This arm carries one motor of a training quadcopter. It breaks in crashes, so a spare must be cheap and quick to fit. The datum is the motor axis, with distances inward along the arm.

- Motor: flat base of 19.4 mm diameter on top, four M2 screws from below on a 12 mm circle at 45° to the arm. A 4.5 mm clip and the shaft end turn up to 2 mm below the base.
- Root: clamped between two plates beside a 4 mm thick forked piece. The fork narrows by 10° a side to 9.3 mm, which it reaches at 81.9 mm, and ends at 92.7 mm. One inner corner is bevelled by 2.8 mm, to refuse an arm that is upside down.
- M3 screws from below at 72 and 87.5 mm. The inner one ends in a press nut (4.2 mm hole, flange 6.3 × 1.5 mm) that must lie below the top face.
- Load: 4 N upward at the motor and a couple of 0.12 N m.
- 4,000 a year.

Price leads to phenolic laminate, routed from 4 mm sheet to match the forked piece.

The weakest section is at the 72 mm screw. The arm is 12.4 mm wide there, less a 3.2 mm hole, which gives 9.2 × 4² / 6 = 24.5 mm³. The stress is (4 × 72 + 123) / 24.5 = 17 MPa, against about 100 MPa. The 9 mm shank is about as strong. A hard crash will still break the arm; it is made to be replaced.

The pad widens to 21 mm to support nearly the whole motor base. A 7 mm hole clears the clip and shaft.

The root is a wedge that seats in the fork without play, followed by a straight part 9.2 mm wide. A 2.8 mm bevel on one corner makes it fit one way up only. The press nut lies in a pocket 2 mm deep, so its flange stays 0.5 mm below the face and the arm slides out under the plate.

CAD program (CadQuery, mm):

```python
"""Arm. The origin is on the motor axis, at the arm's underside; x runs outward, so distances inward are negative."""

import math
import cadquery as cq

ARM_T = 4
M2_CLEAR, M3_CLEAR = 2.2, 3.2
OUTER_BOLT, BOLT_PAD_W = -72, 12.8
ARM_HALF = [(15.8, 4, 4.5), (8.5, 8.2, 10), (-5.5, 10.8, 5), (-15.5, 4.5, 22), (-62, 4.5, 30), (OUTER_BOLT, BOLT_PAD_W / 2, 12)]
ARM_ROOT, ROOT_W, WEDGE_ANGLE, WEDGE_R = -92.5, 9.2, 10, 20  # the root narrows as a wedge and then runs straight
ROOT_BEVEL, ROOT_BEVEL_R, ROOT_CORNER_R = 2.8, 2, 1.2  # on one corner only: upside down, an arm stops 2 mm short in the fork
INNER_BOLT = -87.5
MOTOR_PCD = 12  # standard motor pattern, four M2
CLIP_RELIEF_D = 7
TIP_HOLE_X, TIP_HOLE_D = 10.5, 4
NUT_HOLE_D = 4.2
NUT_POCKET_D, NUT_POCKET_H = 6.6, 2


def outline(corners):
    """A flat shape through corners (x, y, radius)."""
    points = [(x, y) for x, y, _ in corners]
    shape = cq.Sketch().polygon(points + points[:1])
    for x, y, radius in corners:
        shape = shape.reset().vertices(cq.selectors.NearestToPointSelector((x, y, 0))).fillet(radius)
    return shape.reset()


def arm_outline():
    """The arm's outline."""
    flank = ROOT_W / 2
    half = ARM_HALF + [(OUTER_BOLT - (BOLT_PAD_W / 2 - flank) / math.tan(math.radians(WEDGE_ANGLE)), flank, WEDGE_R)]
    nose = [(ARM_ROOT + ROOT_BEVEL, flank, ROOT_BEVEL_R), (ARM_ROOT, flank - ROOT_BEVEL, ROOT_BEVEL_R), (ARM_ROOT, -flank, ROOT_CORNER_R)]
    return outline(half + nose + [(x, -y, r) for x, y, r in reversed(half)])


arm = cq.Workplane("XY").placeSketch(arm_outline()).extrude(ARM_T)

result = (
    arm.faces(">Z")
    .workplane(origin=(0, 0, ARM_T))
    .hole(CLIP_RELIEF_D)
    .polarArray(MOTOR_PCD / 2, 45, 360, 4)
    .hole(M2_CLEAR)
    .pushPoints([(TIP_HOLE_X, 0)])
    .hole(TIP_HOLE_D)
    .pushPoints([(OUTER_BOLT, 0)])
    .hole(M3_CLEAR)
    .pushPoints([(INNER_BOLT, 0)])
    .cboreHole(NUT_HOLE_D, NUT_POCKET_D, NUT_POCKET_H)
)
```
